This plate closes the left side of the welded steel box that holds an indoor circuit breaker's spring drive.

- Datum: y rearward from the racking beam's face, z up from the wheel flanges' underside.
- It meets 4 mm sheets: roof at z 490 from y 8, rear wall at y 166, slope from (166, 275) to (217, 116), deck at z 116, skirt at y 398. Floor (to y 170) and foot (from y 277) rise to z 57.
- A 47 mm bearing enters from outside at (146, 176). Its seat is bored through the plate after welding.
- A 16 mm pivot at (236, 86), reamed in line, and a 12 mm shaft at (65, 256) also enter here.
- M6 screws: (84, 114), (84, 418), (289.5, 106), (358, 106). M5: (42, 280), (42, 458.5), (120, 368).
- A lifting hook near the top takes half of 150 kg.
- 1,000 a year.

The plate has to fill the box's outline and let shafts, bearings and tools in from the side. I cut it by laser from 4 mm S235. At 1,000 a year that needs no tool, and the steel welds to the sheets round it.

The edge follows the inside of roof, wall, slope, deck and skirt. Between floor and foot it drops 4 mm further, to z 53, and closes the gap there.

The hole at the main shaft is 48 mm, so the 47 mm bearing and the boring tool both pass. The rocker's hole is 17 mm for a 16 mm reamer and pin, and the half shaft's is 13 mm.

The lifting hole is 35 mm, with 15.5 mm of metal above it. Half of 150 kg is 736 N. A hook is thinner than the hole and presses on its edge over no more than its own width: at 10 mm that makes 736/(10 x 4) = 18 N/mm², far below the 235 N/mm² at which S235 yields.

Screw holes are 6.6 mm for M6 and 5.5 mm for M5. There are also a 32 mm hole and seven more of 5.5 mm.

CAD program (FreeCAD, mm):

```python
"""Left side plate."""

import FreeCAD as App
import Part
from FreeCAD import Vector
from math import atan2, cos, degrees, radians, sin, tan

FRAME_T = 4
SIDE_X = 288
FRAME_FRONT, BOX_REAR, SLOPE_FOOT, FOOT_FRONT, FRAME_REAR = 8, 170, 220, 277, 402
FRAME_BOTTOM, DECK_Z, KNEE_Z, ROOF_Z = 53, 120, 276, 494
FLOOR_Z = FRAME_BOTTOM + FRAME_T
SHELL_PATH = [(FRAME_FRONT, ROOF_Z), (BOX_REAR, ROOF_Z), (BOX_REAR, KNEE_Z), (SLOPE_FOOT, DECK_Z), (FRAME_REAR, DECK_Z), (FRAME_REAR, FRAME_BOTTOM)]
LIFT_HOLE = (140.5, 457)
LIFT_HOLE_D = 35
BORING_HOLE_D = 48
EARTH_SCREW = (120, 368)
BOARD_BRACKET_SCREWS = [(42, 280), (42, 458.5)]
GUARD_SCREWS = [(84, 114), (84, 418)]
SHUTTER_Z = 122
SHUTTER_YS, SHUTTER_SCREW_DROP = (289.5, 358), 16
SHUTTER_SCREWS = [(y, SHUTTER_Z - SHUTTER_SCREW_DROP) for y in SHUTTER_YS]
MAIN, ROCKER, HALF_SHAFT = (146, 176), (236, 86), (65, 256)


def polar(centre, radius, angle):
    return centre[0] + radius * cos(radians(angle)), centre[1] + radius * sin(radians(angle))


def heading(start, end):
    return degrees(atan2(end[1] - start[1], end[0] - start[0]))


def outline(corners, x):
    """A polygon. A third number rounds its corner."""
    points = [Vector(x, corner[0], corner[1]) for corner in corners]
    edges = []
    last = points[-1]  # the last corner is sharp
    for i, (point, corner) in enumerate(zip(points, corners)):
        radius = corner[2] if len(corner) > 2 else 0
        if radius:
            back = (points[i - 1] - point).normalize()
            ahead = (points[(i + 1) % len(points)] - point).normalize()
            half = back.getAngle(ahead) / 2
            start = point + back * (radius / tan(half))
            middle = point + (back + ahead).normalize() * (radius / sin(half) - radius)
            end = point + ahead * (radius / tan(half))
            edges.append(Part.LineSegment(last, start).toShape())
            edges.append(Part.Arc(start, middle, end).toShape())
            last = end
        else:
            edges.append(Part.LineSegment(last, point).toShape())
            last = point
    return Part.Face(Part.Wire(edges))


def sheet_faces(path, thickness, radius):
    """Both faces of a bent sheet. The metal lies on the right of the path; radius is the inner one."""
    ways = [heading(a, b) for a, b in zip(path, path[1:])]
    near, far = [path[0]], [polar(path[0], thickness, ways[0] - 90)]
    for corner, before, after in zip(path[1:], ways, ways[1:]):
        turn = (after - before + 180) % 360 - 180
        near.append((*corner, radius + thickness * (turn < 0)))
        far.append((*polar(corner, thickness / cos(radians(turn / 2)), before + turn / 2 - 90), radius + thickness * (turn > 0)))
    return [*near, path[-1]], [*far, polar(path[-1], thickness, ways[-1] - 90)]


def drill(diameter, x, length, centres):
    return [Part.makeCylinder(diameter / 2, length, Vector(x, y, z), Vector(1, 0, 0)) for y, z in centres]


SHELL_INSIDE = sheet_faces(SHELL_PATH, FRAME_T, FRAME_T)[1]

x0 = -SIDE_X
holes = [(LIFT_HOLE_D, [LIFT_HOLE]), (BORING_HOLE_D, [MAIN]), (17, [ROCKER]), (6.6, GUARD_SCREWS + SHUTTER_SCREWS)]
holes += [(32, [(72, 317)]), (13, [HALF_SHAFT]), (5.5, [*BOARD_BRACKET_SCREWS, EARTH_SCREW, (123, 405), (125, 281), (121, 239), (38, 405), (41, 264), (41, 214), (41, 164)])]

profile = outline([*SHELL_INSIDE[:-1], (FRAME_REAR - FRAME_T, FLOOR_Z), (FRAME_FRONT + 4, FLOOR_Z), (FRAME_FRONT, FLOOR_Z + 4)], x0)
plate = profile.extrude(Vector(FRAME_T, 0, 0))
foot = Part.makeBox(FRAME_T, FOOT_FRONT - BOX_REAR - 2, FLOOR_Z - FRAME_BOTTOM, Vector(x0, BOX_REAR + 1, FRAME_BOTTOM))
plate = plate.fuse(foot).removeSplitter()
for diameter, centres in holes:
    plate = plate.cut(drill(diameter, x0 - 1, FRAME_T + 2, centres))

result = plate
Part.show(result)
```
